Twenty of these a year form the finger segment next to the palm in a tendon-driven hand. Measured from the knuckle axis, the segment turns from 0 to 90 degrees in a slot 12.6 mm wide, whose floor is 6.7 mm below the axis and whose palm face is 6 mm in front, on a 4.5 mm bush that it carries; a 13.8 x 2.9 mm cord pulley sits there between two springs of 10.4 mm with 8.7 mm legs. The next joint, 44 mm out, bends equally far and has a 2.5 mm pin, a 10 x 2.9 mm pulley, 7.8 mm springs and the next link's 11 mm wide tongue, whose shoulder stands 5.2 mm from that pin. A rubber pad of 17 x 31 mm starts 6.4 mm out on the palm side, the cord pulls with up to 63 N, and a knock of 20 N can land 94.5 mm out.

Two joints with pockets for springs and pulleys make this a hollow shape that no simple mould releases, so it is printed in PA12 powder. Only the bush and pin holes are drilled and reamed.

At the knuckle two ears carry the bush. Each has an 8.3 mm boss that reaches in through its spring to the pulley, so the bush is held over about 4 mm a side. The bosses measure 12 mm across, which leaves 0.3 mm a side in the slot. A heel 6.7 mm below the axis lands on the slot's floor and stops the finger straight. The shoulder, 6 mm above the axis, meets the palm face at 90 degrees. It is set back 0.5 mm near the axis, so it stops on its outer lands and doesn't wedge.

The far end is a fork 11.6 mm wide with 4 mm cheeks. They are round toward the palm, to let the next link bend, and square behind, to stop it straight. Their holes are 2.47 mm, a press fit on the pin.

The part in CadQuery (millimetres):

```python
"""First phalanx."""

import math
import cadquery as cq

RIM_Y = -14.5
PRINT_GAP, PRINT_WALL = 0.3, 0.8
LEAD_IN, SMALL_CHAMFER = 0.3, 0.2
KNUCKLE_SLOT = 12.6
LENGTH, WIDTH, SHOULDER, PALM = 44, 19.6, 6, 5.2
BACK = (8.6, 7.4)
PAD_WIDTH, PAD_LENGTH, PAD_CROWN, PAD_FLOOR = 17, 31, 7.2, 4.2
PAD_AT = 6.4
HEEL = 6.7
TONGUE, TONGUE_BACK = 11, 8.5
EAR_GAP = 5.8
FORK_BACK = 5.2  # axis to the back wall of a fork
FORK_SLIT, FORK_SLIT_Z = 0.8, (-2.5, 1)  # at a middle joint that wall is slit along both cheeks
EDGE_ROUND, BACK_ROUND = 0.9, 0.27  # the latter as a part of the link's width
STOP_LAND = 1  # the cheeks' flats begin this far from the axis
SHOULDER_RELIEF, RELIEF_WIDTH = 0.5, 0.8  # the latter as a part of the shoulder's distance from the axis
PAD_BED, GLUE_GAP = 3.2, 0.1  # axis to the floor of a pad's pocket
PAD_WALL = 1.2  # between a pad's pocket and the link's hollow
PIN_D = 2.5
PIN_PRESS = 0.03  # the cheeks are reamed under their pin
KNUCKLE_SPRING_D, KNUCKLE_SPRING_ROOM = 10.4, 8.6
FINGER_SPRING_D, FINGER_SPRING_ROOM = 7.8, 8.1
SPRING_LEG = 8.7
FUNNEL = 1.3
KNUCKLE_TENDON_R, KNUCKLE_SHEAVE_D, KNUCKLE_ARBOR, KNUCKLE_BUSH = 6.5, 13.8, 8.3, 4.5
KNUCKLE_TONGUE = KNUCKLE_SLOT - 2 * PRINT_GAP
MIDDLE_SHEAVE_D = 10
SHEAVE_WIDTH = 2.9
SHEAVE_WAY = SHEAVE_WIDTH + 2 * PRINT_GAP
WINDOW = 3  # each side of an axis the back is open, so that a hook can lead the tendon round its pulley
TENDON_WAY = 2.2  # the tendon stays in view, sunk in a groove of this width
TENDON_ROOM = 1  # free beyond a tendon's line where the strands cross in a bent joint, and at the root of a pad
END_PLAY = 0.2
SIDES = (-1, 1)


def slab(xs, ys, zs):
    """A box between two values on each axis."""
    size = [abs(b - a) for a, b in (xs, ys, zs)]
    return cq.Workplane("XY").box(*size, centered=False).translate((min(xs), min(ys), min(zs)))


def both(width):
    return (-width / 2, width / 2)


def rod(d, xs, z=0):
    """A cylinder along x between two values."""
    return cq.Workplane("YZ", origin=(xs[0], 0, z)).circle(d / 2).extrude(xs[1] - xs[0])


def mouth(x, z, side, d, lead_in):
    """The chamfered mouth of a hole from a face on the given side."""
    return cq.Workplane(
        obj=cq.Solid.makeCone(d / 2 + lead_in, d / 2, lead_in, cq.Vector(x, 0, z), cq.Vector(-side, 0, 0))
    )


def tongue():
    """Two ears round the pulley and its springs; lips at their back hold the wound springs' legs in line while the joint is put together.

    At a knuckle a web joins them, whose heel stops the finger straight.
    """
    ear = HEEL - END_PLAY
    coil, below = KNUCKLE_SPRING_D / 2 + END_PLAY, -2 * HEEL
    root = (PRINT_GAP - PALM, SHOULDER)
    tangent = math.atan2(SHOULDER, root[0]) + math.acos(ear / math.hypot(*root))
    return (
        cq.Workplane("YZ")
        .moveTo(*root)
        .lineTo(ear * math.cos(tangent), ear * math.sin(tangent))
        .tangentArcPoint((0, -ear), relative=False)
        .lineTo(1.5 * STOP_LAND, -HEEL)
        .lineTo(TONGUE_BACK - 1.5, -HEEL)
        .tangentArcPoint((TONGUE_BACK, 1.5 - HEEL), relative=False)
        .lineTo(TONGUE_BACK, SHOULDER)
        .close()
        .extrude(TONGUE / 2, both=True)
        .edges()
        .filter(lambda e: abs(e.Center().x) > TONGUE / 2 - 0.01 and e.Center().z < SHOULDER - 0.01)
        .chamfer(LEAD_IN)
        .union(rod(KNUCKLE_ARBOR, both(KNUCKLE_TONGUE)))
        .cut(slab(both(EAR_GAP), (below, 0), (below, SHOULDER)))
        .cut(slab(both(KNUCKLE_SPRING_ROOM), both(2 * coil), (below, 0)))
        .cut(rod(2 * coil, both(KNUCKLE_SPRING_ROOM)))
        .cut(slab(both(SHEAVE_WAY), (0, KNUCKLE_SHEAVE_D / 2 + PRINT_GAP), (below, 0)))
        .cut(slab(both(TENDON_WAY), (0, TONGUE_BACK), both(2 * WINDOW)))
    )


def leg_pocket():
    """Below the middle joint's axis: the springs' legs slide down a ramp at its mouth and lie on its back wall."""
    wall, floor, top = FINGER_SPRING_D / 2, LENGTH - SPRING_LEG - 1, LENGTH - PALM
    return (
        cq.Workplane("YZ")
        .polyline([(0, floor), (wall, floor), (wall, top - 1.5 * FUNNEL), (wall + FUNNEL, top), (0, top)])
        .close()
        .extrude(FINGER_SPRING_ROOM / 2, both=True)
    )


top = LENGTH + PALM

front = (
    cq.Workplane("YZ")
    .moveTo(STOP_LAND, SHOULDER)
    .lineTo(-PALM, SHOULDER)
    .lineTo(-PALM, LENGTH - STOP_LAND)
    .tangentArcPoint((STOP_LAND, top - STOP_LAND + STOP_LAND), relative=False)
    .close()
    .extrude(WIDTH / 2, both=True)
    .edges()
    .filter(
        lambda e: abs(e.Center().x) > WIDTH / 2 - 0.01
        and e.Center().y < STOP_LAND - 0.01
        and e.Center().z > SHOULDER + 0.01
    )
    .fillet(EDGE_ROUND)
)

# the back's arc leaves the shoulder at a right angle
taper, rise = BACK[0] - BACK[1], top - SHOULDER
back_radius = (taper**2 + rise**2) / (2 * taper)
back = (
    cq.Workplane("YZ")
    .moveTo(STOP_LAND, SHOULDER)
    .lineTo(BACK[0], SHOULDER)
    .radiusArc((BACK[1], top), -back_radius)
    .lineTo(STOP_LAND, top)
    .close()
    .extrude(WIDTH / 2, both=True)
    .edges("%CIRCLE")
    .fillet(BACK_ROUND * WIDTH)
)

phalanx = front.union(back).union(tongue())

# Each shoulder is set back over its axis: it swings clear of the cheek, and stops on its outer lands, where it can't wedge.
for side in SIDES:
    phalanx = phalanx.cut(
        slab((side * TONGUE / 2, side * WIDTH), both(RELIEF_WIDTH * SHOULDER), (SHOULDER, SHOULDER + SHOULDER_RELIEF))
    )

hollow_front = PAD_WALL - PAD_BED
pad_end = PAD_AT + PAD_LENGTH + GLUE_GAP
phalanx = (
    phalanx
    .cut(slab(both(TONGUE + 2 * PRINT_GAP), (-PALM - 1, FORK_BACK), (LENGTH - PALM, top)))
    .cut(slab(both(SHEAVE_WAY), (0, MIDDLE_SHEAVE_D / 2 + PRINT_GAP), (LENGTH, top)))
    .cut(slab(both(SHEAVE_WAY), (0, BACK[0]), (LENGTH - WINDOW, LENGTH + WINDOW)))
    .cut(rod(KNUCKLE_SHEAVE_D + 2 * PRINT_GAP, both(SHEAVE_WAY)))
    .cut(rod(MIDDLE_SHEAVE_D + 2 * PRINT_GAP, both(SHEAVE_WAY), LENGTH))
    # The springs' legs lie on the hollow's back wall.
    .cut(slab(both(KNUCKLE_SPRING_ROOM), (hollow_front, KNUCKLE_SPRING_D / 2), (0, SPRING_LEG + 1)))
    .cut(slab(both(FINGER_SPRING_ROOM), (hollow_front, FINGER_SPRING_D / 2), (0, LENGTH)))
    .cut(leg_pocket())
    .cut(slab(both(TENDON_WAY), (-PALM - 1, PRINT_GAP - PAD_FLOOR), (0, LENGTH)))
    # As a joint bends, each strand of its tendon swings through the palm-side corner of the other link.
    .cut(slab(both(SHEAVE_WAY), (RIM_Y, 0), (0, KNUCKLE_TENDON_R + TENDON_ROOM)))
    # a pocket runs out where it would leave less than a wall
    .cut(slab(both(PAD_WIDTH + 2 * GLUE_GAP), (-PAD_CROWN, -PAD_BED), (SHOULDER, pad_end)))
)

# Each ear reaches in through its spring as far as the pulley, and bears over all that length.
arbor = rod(KNUCKLE_ARBOR, (SHEAVE_WAY / 2, TONGUE / 2 - LEAD_IN)).faces("<X").edges().chamfer(SMALL_CHAMFER)
phalanx = (
    phalanx
    .union(arbor)
    .union(arbor.mirror("YZ"))
    .cut(rod(KNUCKLE_BUSH, both(KNUCKLE_TONGUE)))
    .cut(mouth(KNUCKLE_TONGUE / 2, 0, 1, KNUCKLE_BUSH, SMALL_CHAMFER))
)

pin_hole = PIN_D - PIN_PRESS
cheek = TONGUE / 2 + PRINT_GAP
phalanx = phalanx.cut(rod(pin_hole, both(WIDTH), LENGTH))
for side in SIDES:
    phalanx = phalanx.cut(mouth(side * WIDTH / 2, LENGTH, side, pin_hole, LEAD_IN)).cut(
        slab((side * cheek, side * (cheek - FORK_SLIT)), (0, BACK[0]), [LENGTH + z for z in FORK_SLIT_Z])
    )

result = phalanx
```
